In a press brake, each piston rod pushes on a shoulder of the ram through a spherical pad. This part is the pad's seat, and it also links rod and ram for the return.

Datum: the ram's shoulder on the rod's axis; x along the ram, z up.

- Ram: plate 50.8 mm thick, with M16 threads, 30 deep, at x ±60.
- Rod: 150 mm wide, ends at z 45, with M16 threads, 30 deep, at y ±57.
- Pad: 84 mm wide, centred in the rod's end. Its lower face is part of a sphere of radius 150 about z 179.
- Loads: 503 kN down in each of 2 million strokes; 36.5 kN up on the return.
- The ram may tilt by 1 mm in 2 m, and the joint must give way without bending the rod.
- The pad's face needs a store of grease.
- Yearly need: 600.

The shoe must let the ram tilt under 503 kN, so its top has a hollow of the pad's own radius, 150 mm, and 84 mm wide. The pad then bears on a surface: 503,000 / 5230 mm2 = 96 N/mm2. I turn it from 42CrMo4. A 20 mm bore through the middle holds the grease.

It is a disc of 160 mm, far wider than the ram's 50.8 mm plate, because the two pairs of bolts need different places. Two go down into the ram at x ±60. The other two come from below, beside the plate, and go up into the rod at y ±57. Their heads clear the ram by about 20 mm, and they lift it on the return.

At 35 mm height, 10 mm stay free under the rod's end for tilting. A 16 mm bolt head wouldn't fit in there, so the ram's bolts are sunk 17 mm. The rod's bolts have 18 mm holes, which leave 1 mm all round.

The model, in CadQuery:

```python
"""Rod shoe."""

import cadquery as cq

SIDES = (-1, 1)
ROD_Z = 1635  # the rod's end, ram at the top
ROD_BOLTS = [(0, s * 57) for s in SIDES]
SHOE_BOLTS = [(s * 60, 0) for s in SIDES]
SHOE_D = 160
SHOE_H = 35
SHOE_BORE = 20
PAD_R = 150
PAD_H = 16
SHOULDER_Z = 1590


def make_rod_shoe():
    """Its bore holds the grease for the pad."""
    # the sphere that pad and shoe share
    pad_z = ROD_Z - SHOULDER_Z + PAD_R - PAD_H
    pad = cq.Workplane("XY", origin=(0, 0, pad_z)).sphere(PAD_R)
    return (
        cq.Workplane("XY")
        .circle(SHOE_D / 2)
        .extrude(SHOE_H)
        .cut(pad)
        .faces(">Z")
        .workplane(origin=(0, 0, SHOE_H))
        .hole(SHOE_BORE)
        .pushPoints(SHOE_BOLTS)
        .cboreHole(17.5, 26, 17)
        .pushPoints(ROD_BOLTS)
        .hole(18)
    )


result = make_rod_shoe()
```
